- Fixed nut for the screw of a bench vise. The screw pulls on it to close the jaws.
- Datum: rear face of the 12 mm wall in the vise's tail, forwards negative.
- Wall: 35 mm hole. Behind it, a cap leaves a space 42.6 mm across and over 6 mm deep.
- Two 6 mm pins come in from the sides at -6 mm, with their inner ends 12 mm from the axis.
- Screw: right-hand 7/8 in Acme, six threads an inch. Its tip is at -60 mm with the jaws shut and at -225 mm fully open; 40 mm must still be engaged there. Shut, its full thread starts at -275 mm.
- Round the nut slides a tube of 38 mm bore. Its rear end comes to -14 mm.
- Loads: 17 kN of pull and 33 N m of torque; a light push on opening.
- Greased, enclosed, 3,000 a year.

The screw's tip retreats to -225 mm, so the thread has to be far in front of the wall that holds it. I make one long tube: flange at the back, thread at the front end, 265 mm from the wall face. The thread is 45 mm long, which leaves 40 mm engaged at full opening.

The tube is 34 mm outside, 2 mm clear of the slide all round, and 26 mm inside, clear of the screw. Its 377 mm2 see 45 MPa at 17 kN. The flange, 41 mm across and 5 mm thick, bears on 358 mm2 of wall at 47 MPa. A 34.96 mm seat fits the hole closely, and the pins cross it.

Ductile iron runs well against steel in grease. It is sand cast lying down round a core, so only the short thread needs cutting inside. The outside is turned first, and the nut is then held by it for threading.

CAD program (FreeCAD, mm):

```python
"""Tube nut."""

from math import radians, tan

import FreeCAD as App
import Part
from FreeCAD import Vector

JAW_X = -91  # gripping face of the fixed jaw
GAP = 24
HANDLE_TURN = 15
BODY_END = 174
HUB_FRONT = 104
POCKET_DEPTH = 10.5
LEAD_IN = 2
LEAD = 25.4 / 6
FLANK = 14.5
ACME_DEPTH, ACME_TIP, ACME_MINOR = 2.35, 1.55, 18
THREAD_X = 75
RELIEF_W = 8
WASHER_T = 3
RETAINER_SEAT = 5.5
RECESS_DEPTH = 6
NUT_D, NUT_L, NUT_BORE, NUT_THREAD_L, NUT_LEAD_IN = 34, 265, 26, 45, 2.5
NUT_FLANGE_D, NUT_FLANGE_T, NUT_SEAT_D, NUT_SEAT_L, SEAT_PLAY = 41, 5, 35, 14, 0.04
NUT_PIN_D = 6
NUT_PIN_X = -6
RETAINER_DEPTH = HUB_FRONT - RETAINER_SEAT
WASHER_DEPTH = RETAINER_DEPTH - POCKET_DEPTH
MOVING_X = JAW_X - GAP
SPINDLE_X = MOVING_X - WASHER_DEPTH - WASHER_T
NUT_X = BODY_END - RECESS_DEPTH
SCREW_START = THREAD_X - RELIEF_W / 2
NUT_START = (SPINDLE_X + SCREW_START + LEAD * (0.5 - HANDLE_TURN / 360) - NUT_X + NUT_L) % LEAD - NUT_L - 2 * LEAD


def polygon_xz(points):
    """A closed wire through (x, z) points."""
    return Part.makePolygon([Vector(x, 0, z) for x, z in points + points[:1]])


def acme(root_r, depth, start, length):
    """The turns of a right-hand Acme groove about x. depth is positive for a screw, negative for a nut."""
    reach = depth * 1.1
    mouth = ACME_TIP / 2 + abs(reach) * tan(radians(FLANK))
    profile = polygon_xz(
        [(root_r, -ACME_TIP / 2), (root_r + reach, -mouth), (root_r + reach, mouth), (root_r, ACME_TIP / 2)]
    )
    turns = int(length / LEAD) + 1
    helix = Part.Wire(Part.makeLongHelix(LEAD, turns * LEAD, root_r, 0).Edges)
    groove = helix.makePipeShell([profile], True, True)
    groove = groove.rotated(Vector(0, 0, 0), Vector(1, 1, 1), 120)  # z to x, x to y
    return groove.translated(Vector(start, 0, 0))


seat, tube, bore, minor = (NUT_SEAT_D - SEAT_PLAY) / 2, NUT_D / 2, NUT_BORE / 2, ACME_MINOR / 2
section = polygon_xz([
    (NUT_FLANGE_T, bore),
    (NUT_FLANGE_T, NUT_FLANGE_D / 2),
    (0, NUT_FLANGE_D / 2),
    (0, seat),
    (-NUT_SEAT_L, seat),
    (-NUT_SEAT_L - LEAD_IN, tube),
    (-NUT_L, tube),
    (-NUT_L, minor + NUT_LEAD_IN),
    (NUT_LEAD_IN - NUT_L, minor),
    (NUT_THREAD_L - NUT_L, minor),
    (NUT_THREAD_L - NUT_L + bore - minor, bore),
])
nut = Part.Face(section).revolve(Vector(0, 0, 0), Vector(1, 0, 0), 360)
pin_hole = Part.makeCylinder(NUT_PIN_D / 2, 2 * NUT_FLANGE_D, Vector(NUT_PIN_X, -NUT_FLANGE_D, 0), Vector(0, 1, 0))
nut = nut.cut(pin_hole)
nut = nut.cut(acme(minor + ACME_DEPTH, -ACME_DEPTH, NUT_START, NUT_THREAD_L + 3 * LEAD))

result = nut
Part.show(result)
```
